Along each side of a four-wheeled field robot's welded frame, just inside the body skin, runs one long member; 60 are needed a year. Measured from the middle of its length and from its top, two cross-beams 80 mm wide lie on it at ±396 mm, ties 40 mm wide and 60 high butt against its inner side at ±600 and ±800, deck and floors are held down on it by M6 screws at ±320, ±480 and ±760, and a side box hangs on its outer side by M8 bolts 27 mm down, at ±130 and ±390, where short posts for its lower bolts also hang from the underside. A side blow on a wheel reaches it as 9 kN up or down at ±700, it works in the wet, and only 46.5 mm lie between the ties' ends and the skin.

The beam's edge at 436 mm sees the most bending: 9 kN × 264 mm = 2.4 kNm. A 60 × 40 × 4 tube, standing on its narrow side, has a section modulus of about 10.3 cm³, so it sees some 230 MPa there, and about as much where the hole at 480 mm weakens it; S355 carries that. Its 40 mm width leaves 6.5 mm to the skin. I saw it to 1,640 mm, so that it ends flush with the outer ties.

Nobody can hold a nut inside a closed tube, so every screw gets a blind rivet nut: 9 mm holes for M6 on top and 11 mm for M8 in the side. Each hole is countersunk 1.5 mm, which lets deck, floors and box spacers lie flat. The holes are drilled once the frame is welded, through a template, because welding would pull them out of place. Paint follows with the whole frame.

The model, in CadQuery:

```python
"""Outer rail. It runs along x, and its outer side faces -y. The origin lies in the middle of the tube, 30 mm under its top; FRAME_Z and BOX_BOLT_ZS are heights over the ground."""

import cadquery as cq

RIVET_NUT = {6: (9, 14), 8: (11, 16)}
NUT_SINK = 1.5
BOX_BOLT_YS = (-390, -130, 130, 390)
BOX_BOLT_ZS = (803, 743)
FRAME_Z = 830  # top of the rails, underside of the beams
RAIL_W, RAIL_H, RAIL_WALL, RAIL_HALF = 40, 60, 4, 820
DECK_SCREW_Y = 320
FLOOR_SCREW_YS = (480, 760)


def tube(w, h, wall, length):
    bore = cq.Workplane("XY").box(length, w - 2 * wall, h - 2 * wall).edges("|X").fillet(wall)
    return cq.Workplane("XY").box(length, w, h).edges("|X").fillet(2 * wall).cut(bore)


def nut_hole(places, d):
    """The countersunk hole of a blind rivet nut."""
    hole, depth = RIVET_NUT[d]
    return places.cskHole(hole, hole + 2 * NUT_SINK, 90, depth)


RAIL_NUTS = [(end * y, 0) for y in (DECK_SCREW_Y, *FLOOR_SCREW_YS) for end in (-1, 1)]
BOX_NUTS = [(y, BOX_BOLT_ZS[0] - FRAME_Z + RAIL_H / 2) for y in BOX_BOLT_YS]


def make_inner_rail():
    rail = tube(RAIL_W, RAIL_H, RAIL_WALL, 2 * RAIL_HALF)
    return nut_hole(rail.faces(">Z").workplane(origin=(0, 0, 0)).pushPoints(RAIL_NUTS), 6)


rail = make_inner_rail()
rail = nut_hole(rail.faces("<Y").workplane(origin=(0, 0, 0)).pushPoints(BOX_NUTS), 8)

result = rail
```
